We need the swivel pin for a small trailing roller under a floor robot, 60,000 a year.

Measure in mm upward from the face where the pin's head bears on the plastic fork. The fork's bore is 3.96 and runs from 0 to 5; the pin must stay fast in it. From 5 to 15 it turns in a plastic sleeve of the chassis, bore 4.14. A DIN 6799 clip of size 3.2, 0.6 thick, rests on the sleeve's end at 15 and keeps the fork from dropping out when the robot is lifted. A steel bar lies across at 18.5. Below the head, the roller passes at −3.5.

The roller pushes up with as much as 33 N, 6.5 off the pin's axis. The floor may be wet.

A headed pin in this quantity is cold-heading work: wire is cut, headed and grooved by rolling, with hardly any waste. C10C steel forms easily, and 5 µm of zinc guards it against mop water.

The shank is 4 mm: a press fit of 0.04 in the fork, and 0.14 of running clearance in the sleeve. The offset load bends it with 33 × 6.5 = 215 N mm. Over 6.28 mm³ that is 34 MPa, far below the steel's yield.

The head is 7 mm across and 1.4 thick, which leaves 2.1 to the roller. It takes about 4.3 mm of wire, little more than one diameter, so it upsets without buckling.

The groove is 3.2 mm in diameter and runs from 15.3 to 15.95. The clip thus has a little play above the sleeve and the fork swivels freely. The pin ends at 17.5, 1 mm under the bar, with a small chamfer to start it in the bores.

CAD program (CadQuery, mm):

```python
"""Caster stem. Headed, with a groove for a DIN 6799 clip of 3.2."""

import cadquery as cq

STEM_D, STEM_L, STEM_HEAD, GROOVE_D, STEM_GROOVE = 4, 17.5, (7, 1.4), 3.2, (15.3, 15.95)

(head_d, head_h), (low, high) = STEM_HEAD, STEM_GROOVE
r, neck = STEM_D / 2, GROOVE_D / 2

# (radius, height)
profile = [
    (0, -head_h),
    (head_d / 2 - 0.3, -head_h),
    (head_d / 2, 0.3 - head_h),
    (head_d / 2, 0),
    (r, 0),
    (r, low),
    (neck, low),
    (neck, high),
    (r, high),
    (r, STEM_L - 0.3),
    (r - 0.3, STEM_L),
    (0, STEM_L),
]

result = cq.Workplane("XZ").polyline(profile).close().revolve(360, (0, 0), (0, 1))
```
